The lower segment of a child's prosthetic index finger turns on a palm post 6.5 mm thick with an 8 mm round end, and carries the fingertip's tongue, 5 mm thick and 7.4 mm round. From the lower pin as datum, the upper pin is 22 mm up and 0.5 mm forward. Both pins are 4 mm, closed by countersunk screws, for widths of 12.8 and 11.4 mm. At 0 the post runs down and 15 degrees back, the tongue up and 22 back; the lower joint stops 18 back and 90 forward, the upper 20 and 90. A 0.9 mm cord from the tip enters the palm 11 mm in front of the datum and 13.5 below. Elastic cords with 2.2 and 2.6 mm ferrules open both joints from behind: the first runs 50 mm to the palm, 7.1 mm back from the datum, 47.8 below and 3.4 away from the thumb, the second 22 mm to the tip, 6 back and 30.5 above. The tip's cord eye, 6.2 mm round, stands 6.2 forward and 33.1 above at 0, and lands on this segment when the tip is shut. A 25 N knock, backward or sideways, lands 60 mm above the datum. Fingers are 15 mm apart; 40 a year.

Two forks do the work, with slots of 7 and 5.5 mm that leave 0.25 mm beside post and tongue. Their cheeks are about 2.9 mm thick, and both pins' heads and screws lie flush.

The stops carry the backward knock. The straight shoulder at the lower joint is 6 mm long, so it takes at least 25 × 60 / 6 = 250 N. It therefore spans the slot from cheek to cheek, with 2.5 mm of nylon behind its end. The flared hole of the lower elastic cord notches that in the middle, about 2.6 mm wide, and the cheeks hold what is left on both sides. Buttresses on both sides of the elastic cord back the upper shoulder in the same way, and an anvil stops the tip when shut. A sideways knock goes into the cheeks, where the lower pin bears at two places 8.9 mm apart: 25 × 60 / 8.9 is about 170 N on each, or 28 MPa on 4 × 1.5 mm, against some 45 MPa for PA12.

The finger cord runs in a 2.1 mm channel with flared mouths, in front of both pins so that it closes both joints. A rimmed 4.2 mm window in the side lets a tool steer it during threading. The elastic cords slip sideways into slotted bosses.

PA12 is sintered with the segment on its side: the pin holes stay round, and it bends along the layers.

CAD program (build123d, mm):

```python
"""Index base."""

import math
from types import SimpleNamespace as Sizes
from build123d import *

PLAY = 0.25  # a side, between printed faces that slide
CHANNEL_D = 2.1
MOUTH_D = 3.3
MOUTH_OUT = 0.8
SHORT_STRIP = Sizes(d=1.5, ferrule=2.6, fitted=22, free=17.5, newtons=(1.6, 2.9))
LONG_STRIP = Sizes(d=1.2, ferrule=2.2, fitted=50, free=41, newtons=(0.8, 1.3))
FERRULE_L, STRIP_PLAY, STRIP_SLOT, STRIP_WINDOW, CLEAT_D, CLEAT_NECK = 3, 0.5, 1, 5, 5, 2.8  # a stretched strip slips sideways into its slotted cleats
KNUCKLE_RANGE, RING_RANGE, INDEX_RANGE, MIDDLE_RANGE = (-17, 85), (-15, 75), (-18, 90), (-20, 90)  # the ring finger stands back and reaches the palm sooner; the index meets the thumb
PIN_SCREW = Sizes(d=2.5, pitch=0.45, core=2.05, length=6, head_d=5.6, key=1.5, seat=3.3, tapped=6)  # ISO 10642; seat: where the cone bears; tapped: depth in the pin
KNUCKLE = Sizes(lug_d=9, lug_w=12.8, tongue_d=8, tongue_w=6.5, stop=6)
MIDDLE = Sizes(lug_d=8.2, lug_w=11.4, tongue_d=7.4, tongue_w=5, stop=5)
LUG_EDGE, ANVIL_TURN = 0.7, 35
FRONT_STOP = 3.2
FRONT_STOP_THICK = 1.1
STOP_THICK, BUTTRESS_ROUND, MIDDLE_HEEL, BACK_HEEL, FRONT_HEEL = 2.5, 1, (6.5, -6), (5.5, 8.5), (-6.5, 7.5)
PIN_D = 4
PIN_HEAD_D = 5.3
PIN_HEAD = 0.8
PIN_PLAY = 0.3
FINGERS = {
    "Index": Sizes(
        at=(22.5, 3.5, 178), joint=(-0.5, 22), lean=25, chin=18.5, dome=6, window=-7.5, root=(3.5, -13), outlet=(-6, 11), mouth=(-11, -13.5),
        screw=1, slant=(3, -5), hood=((1, 8, 2), (-1, -5)), knuckle=INDEX_RANGE, fist=5, base_crease=None, tip_crease=None,
        base=[(-1, 12, -10, 7.5), (5, 13, -11.5, 7.5), (8, 13, -10.2, 7.5), (12, 12, -8, 7.5), (18, 13, -9, 7), (25, 12, -8, 7)],
        cut=[(-16, 9), (-11, 8), (-5, 6), (3, 3.5), (7, 0.5), (14, 0.5), (14, 18), (6, 18.5), (-2, 20), (-16, 23)],
        tip=[(3, 11.5, -4, 9.5), (10, 11.5, -3, 9.5), (16, 11, -2, 9.5), (22, 10.5, -0.5, 9), (27, 10.5, 0, 8.5), (32.5, 9, 0, 7)]),
    "Middle": Sizes(
        at=(7.5, -14.5, 172.5), joint=(-2, 31), lean=30, chin=15, dome=6, window=-7, root=(9, -7.5), outlet=(-5.5, 8), mouth=(-1.5, -9.5),
        screw=1, slant=(12, 0), hood=((3.5, 13.5, 2.5), (18, -2)), knuckle=KNUCKLE_RANGE, fist=81, base_crease=None, tip_crease=[(3.5, 24.5), (-5, 31.2), (-5, 33.4)],
        base=[(-2, 14, -10, 19), (3, 14, -10.5, 17.5), (8, 14, -11.5, 14.5), (11, 13.5, -11, 12), (16, 12, -7.5, 10.5), (22, 12.5, -8.5, 9.5), (32, 13, -10, 6)],
        cut=[(-16, 6.5), (-2, 6), (2, 8), (6.5, 7.5), (11.5, 4), (13.5, -0.5), (22, -0.5), (22, 28.5), (5, 28.5), (-16, 30)],
        tip=[(3, 12.5, -3.5, 9.5), (11, 12.5, -3.5, 9), (17, 12, -4, 9), (21, 11.5, -3, 9), (24, 11, -2, 8.5), (30, 11, -3, 7.5), (36.5, 10, -2.5, 6)]),
    "Ring": Sizes(
        at=(-7.5, 1, 174.5), joint=(-7, 27), lean=35, chin=15, dome=6.5, window=-6, root=(6, -11.5), outlet=(-5.5, 7), mouth=(-5.5, -11),
        screw=-1, slant=(17, 0), hood=((0, 12.5, 2), (0, -3.5)), knuckle=RING_RANGE, fist=76, base_crease=None, tip_crease=None,
        base=[(-2, 14, -11, 18), (2, 14, -13, 16.5), (6, 14, -14, 14), (10, 13, -12, 10), (15, 12, -11.5, 7), (21, 12, -13, 4), (28, 12.5, -13, 1.5)],
        cut=[(-18, 4.5), (-3, 4.5), (2, 7), (6, 6), (9, 3), (10, -0.5), (22, -0.5), (22, 24.5), (0, 24.5), (-18, 25.5)],
        tip=[(3, 12, -2.5, 9), (11, 12, -2, 9), (17, 11.5, -1.5, 8.5), (23, 11, -1, 8.5), (29, 11, -1.5, 7.5), (34.5, 9.5, -2.5, 6)]),
    "Little": Sizes(
        at=(-22.5, -19.5, 168.5), joint=(-2, 17), lean=35, chin=15, dome=5.5, window=-5.5, root=(12, -9.5), outlet=(-6.5, 7), mouth=(1, -9),
        screw=1, slant=(14, -7), hood=((1.5, 11.5, 3.5), (19, -1)), knuckle=KNUCKLE_RANGE, fist=85, base_crease=[(-0.5, 12), (-10, 7.2), (-10, 9)], tip_crease=None,
        base=[(-1, 12, -7.5, 14), (4, 12, -8, 11.5), (8, 12, -8.5, 9), (12, 12, -8.5, 7), (17, 12, -9, 4.5)],
        cut=[(-14, 4), (-4, 4.5), (-1, 8), (3, 8), (7, 5), (9, 1.2), (18, 1.2), (18, 15), (2, 14.5), (-14, 14)],
        tip=[(3, 11, -6, 9), (10, 11, -5, 8.5), (15, 10.5, -3.5, 8), (19, 10, -2, 8.5), (24, 10, -1, 8), (28.5, 9, -0.5, 7)]),
}
BACK_EYE = (5.4, 5)
CORD_EYE = (-0.5, 12.5)
TIP_CLEAT = (9.5, 5)
EYE_D = 6.2
BEAD_D = 4
BEAD_DOWN = 12
CREASE_DEEP = 0.5
WINDOW_D, WINDOW_RIM_D, WINDOW_X, WINDOW_DOWN, WINDOW_TURN = 4.2, 7, 5.3, 3.5, 20
CORD_IN = (-3.8, -6.2)
SWELLS = ((-100, 24), (-58, 32))  # where hollow and ball lie round the palm, and how far they spread
SWELLS_INSIDE = (1, 0.85)


def through(xs, rows, x):
    """The row at x on curves that pass through the given rows and never overshoot them."""
    rates = [[(v - u) / (q - p) for u, v in zip(a, b)] for a, b, p, q in zip(rows, rows[1:], xs, xs[1:])]
    slopes = [rates[0], *([2 * p * q / (p + q) if p * q > 0 else 0 for p, q in zip(a, b)] for a, b in zip(rates, rates[1:])), rates[-1]]
    k = max(0, min(len(xs) - 2, sum(p <= x for p in xs) - 1))
    h = xs[k + 1] - xs[k]
    t = (x - xs[k]) / h
    return [(1 + 2 * t) * (1 - t) ** 2 * a + t * (1 - t) ** 2 * h * p + t * t * (3 - 2 * t) * b + t * t * (t - 1) * h * q
            for a, b, p, q in zip(rows[k], rows[k + 1], slopes[k], slopes[k + 1])]


def rim_point(row, turn):
    """The point of a row's outline at that angle from +x. Fullness 2 is an ellipse, 3 is nearly square."""
    z, x0, x1, y0, y1, n, *swells = row
    c, s = math.cos(math.radians(turn)), math.sin(math.radians(turn))
    r = (abs(c) ** n + abs(s) ** n) ** (-1 / n)
    out = sum(high * math.exp(-(((turn - at + 180) % 360 - 180) / spread) ** 2) for high, (at, spread) in zip(swells, SWELLS))
    return Vector((x0 + x1) / 2 + ((x1 - x0) / 2 * r + out) * c, (y0 + y1) / 2 + ((y1 - y0) / 2 * r + out) * s, z)


def outline_of(row):
    """A row's outline as two splines that meet without a kink."""
    halves = []
    for start in (45, 225):
        ways = [(rim_point(row, turn + 0.5) - rim_point(row, turn - 0.5)) * 15 for turn in (start, start + 180)]
        halves.append(Edge.make_spline([rim_point(row, start + 15 * k) for k in range(13)], ways, parameters=list(range(13)), scale=False))
    return Wire(halves)


def skin(rows, dome=0, count=12):
    """A smooth solid along z through the rows, lofted over so many even sections and closed by a dome of that height."""
    if dome:
        z, x0, x1, y0, y1, n = rows[-1]
        x, y = (x0 + x1) / 2, (y0 + y1) / 2
        rows = [*rows, *((z + dome * math.sqrt(1 - f * f), x + (x0 - x) * f, x + (x1 - x) * f, y + (y0 - y) * f, y + (y1 - y) * f, n) for f in (0.9, 0.7, 0.45, 0.25, 0.08))]
    run = [0]
    for a, b in zip(rows, rows[1:]):
        run.append(run[-1] + math.hypot(b[0] - a[0], max(abs(v - u) for u, v in zip(a[1:], b[1:]))))
    return Solid.make_loft([outline_of(through(run, rows, run[-1] * k / (count - 1))) for k in range(count)])


def inset(rows, wall):
    """Rows one wall further in."""
    return [(z, x0 + wall, x1 - wall, y0 + wall, y1 - wall, n, *(high * part for high, part in zip(swells, SWELLS_INSIDE))) for z, x0, x1, y0, y1, n, *swells in rows]


def limb(rows, fullness):
    return [(z, -w / 2, w / 2, front, back, fullness) for z, w, front, back in rows]


def turned(point, angle):
    """A point (y, z) turned about a hinge; positive closes."""
    c, s = math.cos(math.radians(angle)), math.sin(math.radians(angle))
    return point[0] * c - point[1] * s, point[0] * s + point[1] * c


def shifted(point, by):
    return point[0] + by[0], point[1] + by[1]


def on_lug(point, hinge, way):
    """Where a straight edge from a point (y, z) runs into a hinge's lug; way is the sense in which it goes round."""
    part = (hinge.lug_d / 2 - 0.1) / math.hypot(*point)
    return turned((point[0] * part, point[1] * part), way * math.degrees(math.acos(part)))


def down(slant, skew):
    """A direction that slants backward and toward the thumb from straight down."""
    return Vector(math.tan(math.radians(skew)), math.tan(math.radians(slant)), -1).normalized()


def rod(a, b, d, end_d=None):
    a, b = Vector(a), Vector(b)
    place = Plane(a, z_dir=b - a)
    return Solid.make_cone(d / 2, end_d / 2, (b - a).length, place) if end_d else Solid.make_cylinder(d / 2, (b - a).length, place)


def barrel(at, d, x0, x1, edge=0):
    """A round lug or hole along x at (y, z)."""
    solid = rod((x0, *at), (x1, *at), d)
    return solid.fillet(edge, solid.edges().filter_by(GeomType.CIRCLE)) if edge else solid


def pin_hole(at, d, x0, x1):
    """A hole along x with a lead-in at x0, where its pin goes in."""
    way = math.copysign(1, x1 - x0)
    return [barrel(at, d, x0, x1), rod((x0 - way * 0.1, *at), (x0 + way * 0.4, *at), d + 0.8, d - 0.2)]


def countersink(at, sizes, x, way):
    """The seat of a screw's head, flush at x; way points out of the work."""
    rim, low = x + way * PIN_PLAY / 2, x - way * (sizes.head_d - sizes.d) / 2
    return [rod((rim, *at), (low, *at), sizes.head_d + PIN_PLAY, sizes.d), barrel(at, sizes.head_d + PIN_PLAY, rim, x + way * 9)]


def fork_holes(at, hinge, way=1):
    """The holes in both cheeks of a fork: the pin's head lies flush in one, and its screw in the other, on the side way."""
    face = way * hinge.lug_w / 2
    seat = way * PIN_HEAD - face
    return [barrel(at, PIN_HEAD_D + PIN_PLAY, -face - way * 9, seat), *pin_hole(at, PIN_D + PIN_PLAY, seat, face), *countersink(at, PIN_SCREW, face, way)]


def plate(outline, x0, x1, radius=0, edge=0):
    """A side outline (y, z) drawn out along x, with round corners and edges."""
    with BuildPart() as part:
        with BuildSketch(Plane.YZ.offset(min(x0, x1))) as sketch:
            Polygon(*outline, align=None)
            if radius:
                fillet(sketch.vertices(), radius)
        extrude(amount=abs(x1 - x0), dir=(1, 0, 0))
        if edge:
            fillet([e for face in part.faces().filter_by(Axis.X) for e in face.edges()], edge)
    return part.part


def link(a, b, d, width, edge=0):
    """A flat link with round ends at a and b (y, z)."""
    with BuildPart() as part:
        with BuildSketch(Plane.YZ):
            SlotCenterPoint(((a[0] + b[0]) / 2, (a[1] + b[1]) / 2), b, d)
        extrude(amount=width / 2, both=True)
        if edge:
            fillet([e for face in part.faces().filter_by(Axis.X) for e in face.edges()], edge)
    return part.part


def cleat(end, toward):
    """The boss round a strip's ferrule; toward is the way that the strip leaves."""
    back = -FERRULE_L - 2
    with BuildPart() as part:
        with BuildSketch(Plane.XZ):
            Polygon((0, back), (CLEAT_D / 2, back), (CLEAT_D / 2, CLEAT_NECK - 1.5), (CLEAT_D / 2 - 0.4, CLEAT_NECK), (0, CLEAT_NECK), align=None)
        revolve(axis=Axis.Z)
        fillet(part.edges().filter_by(GeomType.CIRCLE).sort_by(Axis.Z)[0], 1.8)
    return Plane(Vector(end), z_dir=Vector(toward)) * part.part


def strip_seat(strip, end, toward, opens=(0, 1, 0), neck=CLEAT_NECK, bore=0, deep=7):
    """The pocket for a ferrule and the slotted neck that it bears on. With a bore, the strip comes down that, and is hooked in through a window."""
    wide, hole = strip.ferrule + STRIP_PLAY, strip.d + STRIP_PLAY
    with BuildPart() as seat:
        for z, length in ((0, -FERRULE_L - STRIP_PLAY), (neck, STRIP_WINDOW))[:2 if bore else 1]:
            with BuildSketch(Plane.XY.offset(z)):
                SlotCenterPoint((deep / 2, 0), (deep, 0), wide)
            extrude(amount=length)
        with BuildSketch():
            Circle(hole / 2)
            Rectangle(deep, STRIP_SLOT, align=(Align.MIN, Align.CENTER))
        extrude(amount=neck)
        add(rod((0, 0, neck + 1), (0, 0, bore), wide - 0.1) if bore else rod((0, 0, neck - 1), (0, 0, neck + 3), hole - 0.1, hole + 2))
    toward, opens = Vector(toward), Vector(opens)
    return Plane(Vector(end), x_dir=opens - toward * opens.dot(toward), z_dir=toward) * seat.part


def channel(a, b, past=1):
    a, b = Vector(a), Vector(b)
    return rod(a - (b - a).normalized() * past, b + (b - a).normalized() * past, CHANNEL_D)


def flare(mouth, inward):
    """The bell mouth of a channel, which spares the cord its edge."""
    mouth, inward = Vector(mouth), Vector(inward).normalized()
    return rod(mouth - inward * MOUTH_OUT, mouth + inward * 1.8, MOUTH_D + 0.3, CHANNEL_D - 0.3)


def on_tip(f, point, closed=0):
    """A point (y, z) of a finger's tip, from its knuckle."""
    return Vector(0, *shifted(turned(point, f.lean + closed), f.joint))


def strip_ends(strip, top, slant):
    """Lower and upper end of a strip."""
    return Vector(top) + down(*slant) * strip.fitted, Vector(top)


def middle_strip(f):
    return strip_ends(SHORT_STRIP, on_tip(f, TIP_CLEAT), f.slant)


f = FINGERS["Index"]

(low_end, high_end), rising = middle_strip(f), -down(*f.slant)
hood_end, falling = Vector(f.hood[0]), down(*f.hood[1])
tongue_back = math.degrees(math.atan2(*BACK_EYE)) - f.lean - MIDDLE_RANGE[0]  # how tongue and post lie when the finger is straight
post_back = math.degrees(math.atan2(f.root[0], -f.root[1])) - f.knuckle[0]
post_front = post_back + f.knuckle[0] - f.knuckle[1]  # and the post when the knuckle is shut
top_stop = [shifted(turned((MIDDLE.tongue_d / 2, along), -tongue_back), f.joint) for along in (0, MIDDLE.stop, 9)]
low_stop = [turned((KNUCKLE.tongue_d / 2, -along), post_back) for along in (0, KNUCKLE.stop, 11)]
front_stop = [turned((-KNUCKLE.tongue_d / 2, -along), post_front) for along in (0, FRONT_STOP, 12)]
top_end = [turned((MIDDLE.tongue_d / 2 + thick, MIDDLE.stop), -tongue_back) for thick in (0, STOP_THICK)]  # the shoulders' ends and what backs them
top_heel = [shifted(f.joint, (y, MIDDLE_HEEL[1])) for y in (MIDDLE_HEEL[0], 0)]
strip_x = (low_end + rising * (f.joint[1] - low_end.Z) / rising.Z).X  # where the middle strip passes its shoulder
low_back = turned((KNUCKLE.tongue_d / 2 + STOP_THICK, 0.5 - KNUCKLE.stop), post_back)
front_back = turned((-KNUCKLE.tongue_d / 2 - FRONT_STOP_THICK, -FRONT_STOP), post_front)
groove_top = max(2.5, turned(f.mouth, -f.knuckle[1])[1] + 0.5)  # the cord's way out when the knuckle is shut
eye, shut = on_tip(f, CORD_EYE, MIDDLE_RANGE[1]), f.lean + MIDDLE_RANGE[1] + ANVIL_TURN  # where the tip's cord eye lands when it is shut
anvil = [shifted(turned((-EYE_D / 2 - back, along), shut), (eye.Y, eye.Z)) for back, along in ((0, -1.2), (0, 1.5), (1.5, 1.5), (5, -1.2), (-6, 1.5), (-6, -1.2))]
top_slot, low_slot = (hinge.tongue_w / 2 + PLAY for hinge in (MIDDLE, KNUCKLE))
top_side, low_side = (hinge.lug_w / 2 - 1 for hinge in (MIDDLE, KNUCKLE))
window = Vector(WINDOW_X, *shifted(f.joint, (f.window, -WINDOW_DOWN)))
out = Vector(math.cos(math.radians(WINDOW_TURN)), -math.sin(math.radians(WINDOW_TURN)), 0)
with BuildPart() as base:
    add(skin(limb(f.base, 2.4), count=14))
    add(plate(f.cut, -10, 10), mode=Mode.INTERSECT)
    if f.base_crease:
        add(plate(f.base_crease, 2.5, 10) - skin(inset(limb(f.base, 2.4), CREASE_DEEP), count=14), mode=Mode.SUBTRACT)
    # a rimmed window through which the cord is steered
    rim = rod(window - out * 3.5, window, WINDOW_RIM_D + 2, WINDOW_RIM_D)
    add(rim.fillet(0.8, rim.edges().filter_by(GeomType.CIRCLE)))
    add(link((0, 0), (0.5, 6), KNUCKLE.lug_d, KNUCKLE.lug_w, LUG_EDGE))
    add(link(f.joint, shifted(f.joint, (1, -5)), MIDDLE.lug_d, MIDDLE.lug_w, LUG_EDGE))
    # shoulders, tied to both cheeks, stop the finger when it is straight and the knuckle when it is shut
    add(plate([f.joint, top_stop[1], shifted(top_stop[1], (0.8, -1.2)), *top_heel], -top_side, top_side))
    buttress = [shifted(f.joint, p) for p in (on_lug(top_end[0], MIDDLE, 1), *top_end)] + top_heel  # one each side of the strip
    add([plate(buttress, strip_x + side * (SHORT_STRIP.d + STRIP_PLAY) / 2, side * top_side, BUTTRESS_ROUND) for side in (1, -1)])
    add(plate([on_lug(low_stop[1], KNUCKLE, -1), low_stop[1], low_back, BACK_HEEL, FRONT_HEEL, front_back, front_stop[1], on_lug(front_stop[1], KNUCKLE, 1)], -low_side, low_side))
    bead = rod(high_end - rising * BEAD_DOWN, high_end - rising * (BEAD_DOWN + 5), BEAD_D)
    add([cleat(low_end, rising), cleat(hood_end, falling), bead.fillet(1, bead.edges().filter_by(GeomType.CIRCLE))])
    # the two forks, and a groove for the cord in front of the knuckle
    front = [shifted(f.joint, p) for p in ((3, 15), (-20, 15), (-20, -9), (-8, -9), (-6, CORD_IN[1]), (-2, CORD_IN[1]))]
    add(plate([top_stop[0], top_stop[2], *front], -top_slot, top_slot), mode=Mode.SUBTRACT)
    add(barrel(f.joint, MIDDLE.tongue_d + 2 * PLAY, -top_slot, top_slot), mode=Mode.SUBTRACT)
    # an anvil under the window stops the tip when it is shut
    add(plate(anvil[:4], -top_slot - 0.3, top_slot + 0.3))
    add(plate([*anvil[:2], *anvil[4:]], -top_slot, top_slot), mode=Mode.SUBTRACT)
    add(plate([low_stop[0], low_stop[2], (low_stop[2][0], -15), (front_stop[2][0], -15), front_stop[2], front_stop[0]], -low_slot, low_slot), mode=Mode.SUBTRACT)
    add(barrel((0, 0), KNUCKLE.tongue_d + 2 * PLAY, -low_slot, low_slot), mode=Mode.SUBTRACT)
    add(plate([(0, -8), (-13, -8), (-13, groove_top), shifted(f.outlet, (-1.6, 0)), shifted(f.outlet, (1.6, 0)), (0, 0)], -1.2, 1.2), mode=Mode.SUBTRACT)
    add([*fork_holes((0, 0), KNUCKLE, f.screw), *fork_holes(f.joint, MIDDLE)], mode=Mode.SUBTRACT)
    add(rod(window - out * 4.5, window + out * 3, WINDOW_D), mode=Mode.SUBTRACT)
    low, high = Vector(0, *f.outlet), Vector(0, *shifted(f.joint, CORD_IN))
    add([channel(low, high), flare(low, high - low), flare(high, low - high)], mode=Mode.SUBTRACT)
    add([strip_seat(SHORT_STRIP, low_end, rising, neck=SHORT_STRIP.fitted - BEAD_DOWN), strip_seat(LONG_STRIP, hood_end, falling)], mode=Mode.SUBTRACT)

result = base.part
```
